An artificial hand plugs into this part, turns in it by hand, and may come off only half a turn from its working position. Datum: axis and front face. The part sits in a 50.3 mm bore, which begins 4 mm behind the front face and is 10 mm deep. The hand's hub has a 48 mm flange just off the front face, a 29.9 mm journal 4.2 mm long, and then three lugs 3.5 mm thick. These are round-ended, 5 mm wide, at 90, 190 and 310 degrees in the working position (anticlockwise from the right, seen from the front), with tips at radius 17.3, 18.2 and 16.4 mm and arcs of 16, 2 and 38 degrees. Two ball plungers, 4 x 11 mm, click into dimples in the flange, every 15 degrees from 0 on a 43 mm circle. A plug with an 8 mm pilot on the axis and an M6 x 0.75 indexing plunger, 11.5 mm above it, are put in from behind, with their collars 14 mm behind the front face. The plunger's 3 mm pin ends 8.1 mm behind that face. Until it is pulled, it stops a 3 mm dowel in the hub just short of the half turn; the dowel sits 11.5 mm below the axis in the working position, and ends 10 mm behind the front face. The hand and 1 kg load it with 2 N m. Yearly need: 20.

Lugs that must turn freely but not pull out call for a lip with a groove behind it. The lip is 4 mm thick round a 30 mm bore, and the groove is 36.8 mm across, which clears the highest lug by 0.2 mm. Between a lug and the flange's far edge there are about 40 mm, so 2 N m puts only some 50 N on the lip. Aluminium 6061 is ample.

The outside, bore and groove are turned in one holding, so that they run true to each other. Three notches are then milled through the lip, half a turn from the working position. Each follows its own lug with 0.25 mm of play; since the lugs differ in height and length, none fits another's notch.

A floor 3.5 mm thick pilots the plug and takes the indexing plunger's thread. It lies 10.5 mm behind the front face, and so clears the hub's dowel by 0.5 mm. The plunger holes lie between groove and rim, with 1.1 mm of wall inside them. Two grooves, 0.5 mm deep, key the adhesive outside. The ring is anodised against wear.

CAD program (CadQuery, mm):

```python
"""Wrist ring. Its front face is z = 8, and +Y is up. The two shallow grooves key the adhesive. The floor pilots the coaxial plug, and is tapped M6 x 0.75 for the indexing plunger (CATCH)."""

import math
import cadquery as cq


def polar(radius, degrees, about=(0, 0)):
    return about[0] + radius * math.cos(math.radians(degrees)), about[1] + radius * math.sin(math.radians(degrees))


EDGE = 0.3
RING_D, RING_REAR, RING_FRONT, RING_FLOOR = 50, -6, 8, -2.5  # laminating ring 50
RING_BORE, RING_GROOVE_D, RING_GROOVE, RING_LIP = 30, 36.8, 4, 4
WRIST_LUGS = [(90, 17.3, 16), (190, 18.2, 2), (310, 16.4, 38)]
LUG_W = 5
LUG_FILLET = 1.8
LUG_PLAY = 0.25
DETENT_R = 21.5
PLUNGER_D = 4
PLUNGER_L = 11
CATCH_R = 11.5
CATCH_THREAD = 6
COAX_PILOT = 8


def arc_slot(radius, start, end, width, height):
    """A round-ended slot along an arc about Z, from one angle to the other."""
    inner, outer, middle = radius - width / 2, radius + width / 2, (start + end) / 2
    return (
        cq.Workplane("XY")
        .moveTo(*polar(outer, start))
        .threePointArc(polar(outer, middle), polar(outer, end))
        .threePointArc(polar(width / 2, end + 90, polar(radius, end)), polar(inner, end))
        .threePointArc(polar(inner, middle), polar(inner, start))
        .threePointArc(polar(width / 2, start - 90, polar(radius, start)), polar(outer, start))
        .close()
        .extrude(height)
    )


def lugs(height, play=0):
    core = RING_BORE / 2 - 0.3 + play
    body = cq.Workplane("XY").circle(core).extrude(height)
    for angle, tip, span in WRIST_LUGS:
        body = body.union(arc_slot(tip - LUG_W / 2, angle - span / 2, angle + span / 2, LUG_W + 2 * play, height))
    return (
        body.edges("|Z")
        .filter(lambda e: abs(math.hypot(e.Center().x, e.Center().y) - core) < 1e-3 and abs(e.Center().y) > 1e-3)
        .fillet(LUG_FILLET - play)
    )


RING_NOTCHES = lugs(RING_LIP, LUG_PLAY).rotate((0, 0, 0), (0, 0, 1), 180).translate((0, 0, RING_FRONT - RING_LIP))
PLUNGERS = [polar(DETENT_R, a) for a in (45, 225)]
CATCH = (0, CATCH_R)

# body, with its end edges broken
ring = (
    cq.Workplane("XY", origin=(0, 0, RING_REAR))
    .circle(RING_D / 2)
    .extrude(RING_FRONT - RING_REAR)
    .faces("<Z or >Z")
    .edges()
    .chamfer(EDGE)
)

# adhesive grooves
for z in (RING_REAR + 2, RING_REAR + 6):
    ring = ring.cut(
        cq.Workplane("XY", origin=(0, 0, z)).circle(RING_D / 2 + 1).circle((RING_D - 1) / 2).extrude(2)
    )

# bore and its lead-in
ring = (
    ring.faces(">Z")
    .workplane(origin=(0, 0, 0))
    .hole(RING_BORE, RING_FRONT - RING_FLOOR)
    .faces(">Z")
    .edges(cq.selectors.RadiusNthSelector(0))
    .chamfer(EDGE)
)

# bayonet groove and notches
groove = (
    cq.Workplane("XY", origin=(0, 0, RING_FRONT - RING_LIP)).circle(RING_GROOVE_D / 2).extrude(-RING_GROOVE)
)
ring = ring.cut(groove).cut(RING_NOTCHES)

# detent plungers
ring = (
    ring.copyWorkplane(cq.Workplane("XY", origin=(0, 0, RING_FRONT)))
    .pushPoints(PLUNGERS)
    .hole(PLUNGER_D, PLUNGER_L)
)

# holes in the floor, from the rear
rear = cq.Workplane(cq.Plane(origin=(0, 0, RING_REAR), xDir=(-1, 0, 0), normal=(0, 0, -1)))
for at, d in (((0, 0), COAX_PILOT), (CATCH, CATCH_THREAD)):
    ring = (
        ring.copyWorkplane(rear)
        .pushPoints([at])
        .cskHole(d, d + 2 * EDGE, 90, RING_FLOOR - RING_REAR + 1)
    )

result = ring
```
